Design the front end of an electric cylinder: it guides the 20 mm rod, seals it against dust, and carries the whole unit on the customer's flange, with 1,500 N pushing or pulling. Measured from the barrel's end face, the barrel offers a 41 H8 seat 4 mm deep, four M6 threads on a 38 mm square and a 3 mm dowel standing out 4 mm at x = 23.25 mm; its body is 53 mm square. The flange has a 35 H11 bore and takes a 20 mm long pilot. The four barrel screws have heads 10 mm in diameter and 20.5 mm long, which must end just under the flange face, and 20 mm shanks that need 15 mm in the barrel. Their heads are tapped M6 inside, and the flange's four screws hold in them. Also to be housed are a bronze bush 20 x 26 x 25, a wiper 20 x 28 x 4/7, and a rubber stop washer 37.8 x 28 x 5 whose back lies 2 mm inside the barrel. Yearly need: 500.

The rod must run true to the barrel, so the bush seat and the barrel spigot are cut in one set-up. That points to milling from 6061-T6 block, then anodising.

The square body is 26 mm thick. Counterbores 21 mm deep leave 5 mm floors under the screw heads and put the heads 0.5 mm below the face. The boss is 34.85 mm in diameter, a d11 fit in the flange, and 20 mm long.

The bush sits from 11 to 36 mm, 15 mm of it in the body and 10 mm in the boss, and stops against a 21 mm throat. Beyond it a 28 mm groove behind a 26 mm mouth holds the wiper, with 3.4 mm of boss wall around it. The spigot is 40.96 mm by 3 mm, and a recess 38 mm wide and 1 mm deep in its end locates the stop washer. The dowel's hole is 3.1 mm, because the spigot does the centring.

The model, in OpenSCAD:

```openscad
// Front cap.

$fn = 96;
eps = 0.01;

CAP_L = 26;
BOSS_L = 20;
LEAD_IN = 0.5;
EDGE = 0.3;
CLEAR = 6.6;  // M6
SINK = 10.5;  // counterbores
DOWEL_D = 3;
DOWEL_HOLE = 4.1;
DOWEL_PILOT = 2.8;
DOWEL_DRILL = 5;
DOWEL_FREE = DOWEL_D + 0.1;  // the hole for a dowel's free end: the spigot centres the joint, and the dowel only clocks it
BODY = 53;
CORNER = 5;
BOSS_D = 35 - 0.15;  // the boss is 35 d11, for the H11 bore of a flange or foot
BOLT_SQUARE = 38;
BORE = 40;  // the barrel's bore, H9; here it only places the dowel
SEAT_D = 41;
SPIGOT_L = 3;
SPIGOT_D = SEAT_D - 0.04;
DOWEL_AT = [(BODY + BORE) / 4, 0];
SLEEVE_SEAT = 21;
BUMPER_PLAY = 0.2;
CAP_RECESS = 1;
FRONT_BUMPER = [37.8, 28, 5];
CAP_RECESS_D = FRONT_BUMPER[0] + BUMPER_PLAY;
BUSH_D = 26;
BUSH_L = 25;
BUSH_AT = 11;
BUSH_ENTRY = 27;
CAP_THROAT = 21;
WIPER_D = 28;
WIPER_W = 4;
WIPER_MOUTH = 26;
WIPER_L = 5;

end = CAP_L + BOSS_L;
recess = CAP_RECESS - SPIGOT_L;

// Holes go down from z = 0.
module hole(d, depth) {
    translate([0, 0, -depth])
        cylinder(d = d, h = depth + eps);
}

module lead_in(d, size) {
    translate([0, 0, -2 * size])
        cylinder(r1 = d / 2 - size, r2 = d / 2 + size + eps, h = 2 * size + eps);
}

module sunk_hole(sink, through) {
    hole(SINK, sink);
    hole(CLEAR, through + eps);
}

module dowel_hole(d = DOWEL_D, drilled = DOWEL_DRILL) {
    hole(d, DOWEL_HOLE);
    hole(DOWEL_PILOT, drilled);
    lead_in(d, EDGE);
}

module rounded_square(side) {
    offset(r = CORNER)
        square(side - 2 * CORNER, center = true);
}

// The spigot below the body and the boss above it.
module spigot_and_boss() {
    rotate_extrude()
        polygon([
            [0, -SPIGOT_L],
            [SPIGOT_D / 2 - LEAD_IN, -SPIGOT_L],
            [SPIGOT_D / 2, -SPIGOT_L + LEAD_IN],
            [SPIGOT_D / 2, eps],
            [BOSS_D / 2, eps],
            [BOSS_D / 2, end - EDGE],
            [BOSS_D / 2 - EDGE, end],
            [0, end]
        ]);
}

// Bumper recess, bush seat, throat and wiper groove, from the bottom up.
module bores() {
    rotate_extrude()
        polygon([
            [0, -SPIGOT_L - eps],
            [CAP_RECESS_D / 2 + EDGE + eps, -SPIGOT_L - eps],
            [CAP_RECESS_D / 2, -SPIGOT_L + EDGE],
            [CAP_RECESS_D / 2, recess],
            [BUSH_ENTRY / 2 + LEAD_IN, recess],
            [BUSH_ENTRY / 2, recess + LEAD_IN],
            [BUSH_ENTRY / 2, BUSH_AT],
            [BUSH_D / 2 + EDGE, BUSH_AT],
            [BUSH_D / 2, BUSH_AT + EDGE],
            [BUSH_D / 2, BUSH_AT + BUSH_L],
            [CAP_THROAT / 2, BUSH_AT + BUSH_L],
            [CAP_THROAT / 2, end - WIPER_L],
            [WIPER_D / 2, end - WIPER_L],
            [WIPER_D / 2, end - WIPER_L + WIPER_W],
            [WIPER_MOUTH / 2, end - WIPER_L + WIPER_W],
            [WIPER_MOUTH / 2, end - EDGE],
            [WIPER_MOUTH / 2 + EDGE + eps, end + eps],
            [0, end + eps]
        ]);
}

difference() {
    union() {
        linear_extrude(CAP_L)
            rounded_square(BODY);
        spigot_and_boss();
    }
    bores();
    for (x = [-1, 1], y = [-1, 1])
        translate([x * BOLT_SQUARE / 2, y * BOLT_SQUARE / 2, CAP_L])
            sunk_hole(SLEEVE_SEAT, CAP_L);
    translate(DOWEL_AT)
        rotate([180, 0, 0])
            dowel_hole(DOWEL_FREE);
}
```
